- What it does: holds an upright guide rod for a lifting deck and is the deck's lower hard stop.
- Datum: the top of a 10 mm steel pad, welded in place and perhaps half a degree out of level. It is at least 76 mm wide here and reaches 42 mm past the rod's axis. Three M6 threads go through it on a 56 mm circle round that axis.
- Rod: hardened, 20 mm h6, both ends tapped M8, top end 442 mm above the pad. It must stand plumb.
- Sliding bush: 32 mm outside. Its underside must stop 180 mm above the pad.
- Loads: 225 N sideways on the rod, 416 mm above the pad, 1 kN down at the stop, and 1 kN up on the rod when the deck meets the washer on its top end, the upper hard stop.
- Outdoors under a roof; 40 a year.

The stop height fixes the part at 180 mm tall. I turn it from 6061-T6 and anodise it: a 40 mm column, wider than the 32 mm bush that lands on it, on a 70 mm flange 11 mm thick.

The rod is pressed 50 mm deep into a 19.96 mm seat. An M8 screw from below holds it down. Its head goes up a 14 mm bore and bears on a 12 mm shoulder. Column and seat are turned in one chucking, so they share an axis.

A welded pad is never quite level. Three M6 jack screws alternate with three 6.6 mm fixing holes on a 56 mm circle, so the rod is set plumb and then clamped.

Bending just above the flange is 225 N × 405 mm = 91 N m. On the bored column that is about 15 MPa.

The part in CadQuery (millimetres):

```python
"""Rod foot."""

import cadquery as cq

BASE_Z, BASE = 170, 50  # the frame tube under the pad: its underside above the ground, and its side
BASE_TOP = BASE_Z + BASE
LIFT_TRAVEL = 215
ROD_D = 20
ROD_SEAT = 50
ROD_FOOT = (70, 11, 40)
ROD_FOOT_PCD = 56
PAD_T = 10
PAD_TOP = BASE_TOP + PAD_T
BEAM = 60
BUSH_L = 42
DECK_Z = 950
SHEET_T = 3
PROFILE = 30
POST_L = 160
TIER_TOP = DECK_Z - SHEET_T
DECK_LOW = TIER_TOP - 2 * PROFILE - POST_L
BEAM_LOW = DECK_LOW - BEAM

ROD_FOOT_H = BEAM_LOW - BUSH_L - LIFT_TRAVEL - PAD_TOP  # the bush lands on it
ROD_FOOT_SEAT, ROD_FOOT_BORES = ROD_D - 0.04, (9, 14)  # the rod is pressed in, and held down by a screw from the sole
ROD_SCREW_Z = ROD_FOOT_H - ROD_SEAT - 12

flange, thick, column = ROD_FOOT
foot = (
    cq.Workplane("XY")
    .circle(flange / 2)
    .extrude(thick)
    .faces(">Z")
    .workplane()
    .circle(column / 2)
    .extrude(ROD_FOOT_H - thick)
    .faces(">Z")
    .workplane()
    .hole(ROD_FOOT_SEAT, ROD_SEAT)
    .faces(">Z")
    .edges()
    .chamfer(0.5)
)
foot = foot.faces("<Z").workplane().hole(ROD_FOOT_BORES[0])
foot = foot.faces("<Z").workplane().hole(ROD_FOOT_BORES[1], ROD_SCREW_Z)

flange_top = cq.Workplane("XY", origin=(0, 0, thick))
foot = foot.copyWorkplane(flange_top).polarArray(ROD_FOOT_PCD / 2, 0, 360, 3).hole(6.6, thick)
# three set screws stand the rod plumb on the welded pad
foot = foot.copyWorkplane(flange_top).polarArray(ROD_FOOT_PCD / 2, 60, 360, 3).hole(6, thick)

result = foot
```
